At the front end of a robot's table travel, one part has to carry two rubber bumpers and hold the front of the sheet cover over the guide.

Datum: the deck's top face, on the guide's centre line, at the inner side of the cover's front wall; y rearward, in mm.

- M4 studs rise 23 from the deck at x = ±39, y = 5.5.
- The cover's front wall is screwed on at x = ±30, z = 7, with M4.
- Bumpers: 15 across, 10 high, each with an M4 x 10 stud; at x = ±9, z = 12.5, seated at y = 11.
- A guide block, 42 wide and standing 4 above the deck, runs in as far as y = 2.5.
- Room: x ±48, z up to 27.5.
- A runaway table hits the bumpers with 800 N in all.
- Indoors, with glue about. 300 a year.

The guide block runs in under this part, so it becomes a low bridge: an opening 48 mm wide and 5 mm high clears the block by 3 mm a side and 1 mm on top. I mill it from 6061-T6 in two set-ups, with the upright holes drilled in a jig.

It is 90 mm wide and 11 mm thick, which takes the bumpers' 10 mm studs in full thread. The middle rises to 22 mm, 2 mm above the bumpers' rims. The shoulders stop at 18 mm, so that the 23 mm studs leave 5 mm for a nut.

The bumpers push above the deck. Without help from the cover, 800 x 12.5 / 5.5 gives 1.8 kN, or 0.9 kN on each stud. The studs carry that easily; their hold in the sheet deck should be tested.

The part in CadQuery (millimetres):

```python
"""Y front block. Its origin lies on the deck, 5.5 behind the brief's datum, in the middle of the part's thickness; ARCH_Z and Y_BUMPER_Z count from 120 below the deck."""

import cadquery as cq

SIDES = (-1, 1)
CLEARANCE = {3: 3.4, 4: 4.5, 5: 5.5, 6: 6.6, 8: 9.0}
DECK_Z = 120
BUMPER_D = 15
Y_COVER_SCREW = (30, 7)
FRONT_BLOCK = (90, 11, 18)
FRONT_BLOCK_STUD_X = 39
ARCH_W, ARCH_Z, Y_BUMPER_X, Y_BUMPER_Z = 48, 125, 9, 132.5

width, thick, high = FRONT_BLOCK
crown = Y_BUMPER_Z - DECK_Z + BUMPER_D / 2 + 2
opening = ARCH_Z - DECK_Z
upright = (True, True, False)

front = (
    cq.Workplane("XY")
    .box(width, thick, high, centered=upright)
    .union(cq.Workplane("XY").box(ARCH_W, thick, crown, centered=upright))
    .cut(cq.Workplane("XY").box(ARCH_W, thick, opening, centered=upright))
)

# inner corners of the arch and of the crown
front = (
    front.edges("|Y")
    .edges(cq.selectors.BoxSelector((-ARCH_W / 2 - 1, -thick, 1), (ARCH_W / 2 + 1, thick, high + 1)))
    .fillet(3.5)
)

# stud holes
front = (
    front.faces(">Z")
    .workplane(origin=(0, 0, 0))
    .pushPoints([(s * FRONT_BLOCK_STUD_X, 0) for s in SIDES])
    .hole(CLEARANCE[4])
)

# cover screw and bumper holes
front = (
    front.faces("<Y")
    .workplane(origin=(0, 0, 0))
    .pushPoints(
        [(s * Y_COVER_SCREW[0], Y_COVER_SCREW[1]) for s in SIDES]
        + [(s * Y_BUMPER_X, Y_BUMPER_Z - DECK_Z) for s in SIDES]
    )
    .hole(4)
)

result = front
```
